- Background: battery fuses at 240 V DC are changed from the back of a rack module. They sit in a holder whose front comes through the rear panel. A cover must keep hands off it until someone takes a screwdriver.
- Datum: the panel's outer face and the centre of the holder.
- The panel's window is 37.6 mm wide and 47 high.
- The holder's nose, 35.6 x 45 mm, stands 6 mm out of the panel. The grip of its fuse carrier stands 10 mm out.
- The panel has M3 threads on the vertical centreline, 38 mm above and below the centre. They take undercut countersunk screws M3 x 6, whose heads are 5.5 mm wide and only 0.8 high.
- A mains outlet begins 31.75 mm to the right of the centre.
- Cables brush past, so no screw head may stand out.
- No opening may admit a 12 mm finger.
- The cover must be earthed through its fixings.
- Indoors, 0 to 40 °C; 2,000 a year.

The fuse carrier's grip reaches 10 mm, so the cover is a shallow box 12 mm deep. Under its 1.2 mm top it is 10.8 inside, which leaves 0.8 over the grip. It measures 46.5 x 63 mm outside and 44.1 x 60.6 inside, so it surrounds the whole window, and its edge stays 8.5 mm from the mains outlet.

Steel DC01 of 1.2 mm earths through its screws on masked faces. At this volume it is punched and folded, then powder coated, with no mould to pay for.

The top and bottom walls turn outwards into flanges 11.5 mm wide, which carry one screw each. Their holes are countersunk 0.8 mm deep, so the heads lie flush. The side walls come straight down to the panel without flanges, which keeps the cover narrow. Near the panel they run the full height of the box. Small bending reliefs of about 3 x 6 mm stay open at the upper corners, and below each a slit 1.8 mm wide runs between the walls down to the panel. Both are far too small for a finger.

CAD program (build123d, mm):

```python
"""Fuse cover."""

from build123d import *

T, R = 1.2, 1.2  # sheet thickness and inside bend radius
RELIEF = 3
SINK_D, SINK_H = 5.5, 0.8
HOOD_W = 46.5
HOOD_H = 63
HOOD_DEEP = 12
HOOD_FLANGE = 11.5
HOOD_SCREWS = [(0, -38), (0, 38)]
UP, DOWN = (Align.CENTER, Align.CENTER, Align.MIN), (Align.CENTER, Align.CENTER, Align.MAX)
CUT = Mode.SUBTRACT


def seats(points, z=0, on=Location()):
    return [on * Pos(x, y, z) for x, y in points]


def folded(axis, start, end, *path):
    """A strip from start to end along axis, folded to path; the metal lies to the left of the path."""
    plane = {"x": Plane.YZ.offset(start), "y": Plane.XZ.offset(-end), "z": Plane.XY.offset(start)}[axis]
    with BuildPart() as strip:
        with BuildSketch(plane):
            with BuildLine():
                Polyline(path)
                offset(amount=T, side=Side.LEFT, kind=Kind.INTERSECTION)
            make_face()
        extrude(amount=end - start, dir=plane.z_dir)
        for a, b, c in zip(*[map(Vector, path[i:]) for i in range(3)]):
            for radius, corner in zip((R + T, R) if (b - a).cross(c - b).Z > 0 else (R, R + T),
                                      strip.edges().filter_by(Axis(plane.location)).sort_by_distance(plane.from_local_coords(b))):
                fillet(strip.edges().sort_by_distance(corner.center())[0], radius)
    return strip.part


def pierce(places, d, depth=T):
    with Locations(*places):
        Cylinder(d / 2, depth, align=DOWN, mode=CUT)


def countersink(places):
    pierce(places, SINK_D - 2 * SINK_H)
    with Locations(*places):
        Cone(SINK_D / 2 - SINK_H, SINK_D / 2, SINK_H, align=DOWN, mode=CUT)


x, y, z, edge = HOOD_W / 2, HOOD_H / 2, HOOD_DEEP, HOOD_H / 2 + HOOD_FLANGE
with BuildPart() as p:
    add(folded("x", RELIEF - x, x - RELIEF, (edge, T), (y, T), (y, z), (-y, z), (-y, T), (-edge, T)))  # relieved corners
    add(folded("y", RELIEF - y, y - RELIEF, (x, 0), (x, z), (-x, z), (-x, 0)))
    with GridLocations(HOOD_W - T, 0, 2, 1):
        Box(T, HOOD_H, HOOD_DEEP - 2 * RELIEF, align=UP)
    with GridLocations(0, y + 2 + edge, 1, 2):
        Box(HOOD_W, HOOD_FLANGE - 2, T, align=UP)
    countersink(seats(HOOD_SCREWS, T))

result = p.part
```
